On top of a valve's spring cap, a lever's heel slides under load while the stem moves up and down through the middle. This part takes both kinds of wear. Its datum is the cap's top face, with which it must be flush. The cap has a recess 30.2 mm across and 2 mm deep, then a 16 mm bore down to −7. Below that the spring leaves 22 mm free.

The stem is 11.9 mm thick and travels 3 mm. The heel is stainless steel with a 6 mm radius, on two cheeks 5.3 mm wide and 8.4 mm apart. From half lift on, it bears on the wall that joins them in front, over the lever's full width of 19 mm. It touches between 9.5 and 7.5 mm from the axis, with 740 N in normal use and 1.85 kN if the lever is pulled hard against its stop. There is no regular greasing. The number is 1,000 a year.

Stainless sliding on stainless would gall without grease, so I make this bush from phosphor bronze, turned from bar. It is pressed into the cap with 0.05 mm of interference, behind a tapered lead 1.5 mm long, and can be replaced when worn.

The rim is 30 mm across and 2 mm thick. It fills the recess and lies under both cheeks over the whole path of the heel. The contact pressure is 0.418 × √(740 × 142,000 / (10.6 × 6)) = 540 MPa in normal use. A hard pull comes at full lift, where the heel bears over 19 mm: 0.418 × √(1,850 × 142,000 / (19 × 6)) = 630 MPa, which may still leave a slight mark in the bronze. I accept that, as it spares the lever.

The bore is 12 mm, which gives the stem 0.1 mm of play. Pressing the bush in closes the bore by about 0.04 mm, so it is reamed back to 12 mm in the cap. The cap's roof alone would guide it over only 7 mm, so the bush reaches 5 mm further down, inside the spring. Its length of 12 mm equals the bore.

The model, in FreeCAD:

```python
"""Cap bush."""

import FreeCAD as App
import Part
from FreeCAD import Vector

GUIDE_D, GUIDE_L, GUIDE_SEAT, PRESS, RIM_D, RIM_T = 12, 12, 16, 0.05, 30, 2  # bronze bush: it guides the stem, and its rim bears the lever's heel

CAP_BUSH_OUTSIDE = [(GUIDE_SEAT / 2 - 0.4, -GUIDE_L), ((GUIDE_SEAT + PRESS) / 2, 1.5 - GUIDE_L), ((GUIDE_SEAT + PRESS) / 2, -RIM_T), (RIM_D / 2, -RIM_T), (RIM_D / 2, 0)]

profile = [(GUIDE_D / 2, -GUIDE_L), *CAP_BUSH_OUTSIDE, (GUIDE_D / 2, 0)]
wire = Part.makePolygon([Vector(r, 0, z) for r, z in profile + profile[:1]])
bush = Part.Face(wire).revolve(Vector(0, 0, 0), Vector(0, 0, 1), 360)

result = bush
Part.show(result)
```
